- Sits between a robot's tool flange and the flat foot of a gripper bracket; it centres the foot and keeps it from turning.
- Datum: the flange's face, on its axis. The flange has a 31.5 mm recess 6.5 mm deep, four M6 threads on a 50 mm circle, and a 6 mm pin hole 25 mm from the axis, midway between two threads. Its face is 63 mm across.
- The foot lies 8 mm below the datum. It is 5 mm thick, with a 24 mm eye, the same four holes, and a slot for a 6 mm pin.
- The bracket's screws pass through from below.
- Load: 5 kg hanging 125 mm beside the axis, and 28 N m about the axis.
- Light is better, as it counts as payload.
- 3,000 needed a year; bakery air, wiped down.

Both neighbours have only holes, so this piece brings the spigots. One is 31.46 mm across and 4 mm long for the flange's recess. The other is 23.96 mm and also 4 mm long, so it ends inside the 5 mm foot. Turned on one axis, they hold the foot true to the flange.

Between them is a disc 63 mm across, as wide as the flange's face, so the screws clamp over the full width and the 6 N m from the hanging load is well spread. Its four holes are 6.6 mm.

A 6 mm dowel is pressed into a 5.98 mm hole and stands out 5 mm on both sides. If the screws slipped, 28 N m would put 28,000 / 25 = 1,120 N on each end of it, one way from the flange and the other way from the foot. These forces act 8 + 5 = 13 mm apart and tilt the dowel, which presses the ends of its hole with up to 6 × 1,120 × 13 / (6 × 8²) = 228 MPa. 6061-T6 yields at 240 MPa or more, so the hole holds, but with little to spare. I turn it from thick tube, since the 18 mm bore saves mass, and anodise it.

The part in build123d (millimetres):

```python
"""Riser."""

import math
from build123d import *

LEAD_IN = 0.5
PILOT_PLAY = 0.04
PIN_FIT = 0.02
CLEARANCE = {2: 2.4, 2.5: 2.9, 3: 3.4, 4: 4.5, 5: 5.5, 6: 6.6, 8: 9}
TOOL_BOSS_D = 63
TOOL_RECESS_D = 31.5
TOOL_BOLTS = 50
TOOL_PIN = 6
RISER = 8


def sin(angle):
    return math.sin(math.radians(angle))


def cos(angle):
    return math.cos(math.radians(angle))


def polar(r, angle):
    return r * cos(angle), r * sin(angle)


def bolt_circle(count, d, start=None):
    """Evenly spaced points, half a step off the X axis unless a start is given."""
    return [polar(d / 2, (180 / count if start is None else start) + 360 * k / count) for k in range(count)]


def section(rows):
    """Half section of a round piece from rows (diameter, z, edge); a positive edge is a chamfer and a negative one a radius."""
    with BuildSketch() as half:
        Polygon(*[(row[0] / 2, row[1]) for row in rows], align=None)
        for d, z, edge in (row for row in rows if len(row) == 3):
            corner = half.vertices().sort_by_distance((d / 2, z, 0))[0]
            chamfer(corner, edge) if edge > 0 else fillet(corner, -edge)
    return Plane.XZ * half.sketch


def holes(face, points, d, depth):
    """Flat-bottomed holes from a face of the piece being built."""
    with Locations(*[face.location * Pos(*p) for p in points]):
        Cylinder(d / 2, depth, align=(Align.CENTER, Align.CENTER, Align.MAX), mode=Mode.SUBTRACT)


TOOL_PIN_POINT = (-TOOL_BOLTS / 2, 0)
RISER_BORE = 18
RISER_EYE = 24
RISER_SPIGOT = 4
RISER_ROWS = [(RISER_BORE, -RISER - RISER_SPIGOT), (RISER_EYE - PILOT_PLAY, -RISER - RISER_SPIGOT, LEAD_IN), (RISER_EYE - PILOT_PLAY, -RISER), (TOOL_BOSS_D, -RISER, LEAD_IN),
              (TOOL_BOSS_D, 0, LEAD_IN), (TOOL_RECESS_D - PILOT_PLAY, 0), (TOOL_RECESS_D - PILOT_PLAY, 4, LEAD_IN), (RISER_BORE, 4)]

with BuildPart() as riser:
    revolve(section(RISER_ROWS), Axis.Z)
    holes(Plane.XY, bolt_circle(4, TOOL_BOLTS), CLEARANCE[6], RISER)
    holes(Plane.XY, [TOOL_PIN_POINT], TOOL_PIN - PIN_FIT, RISER)

result = riser.part
```
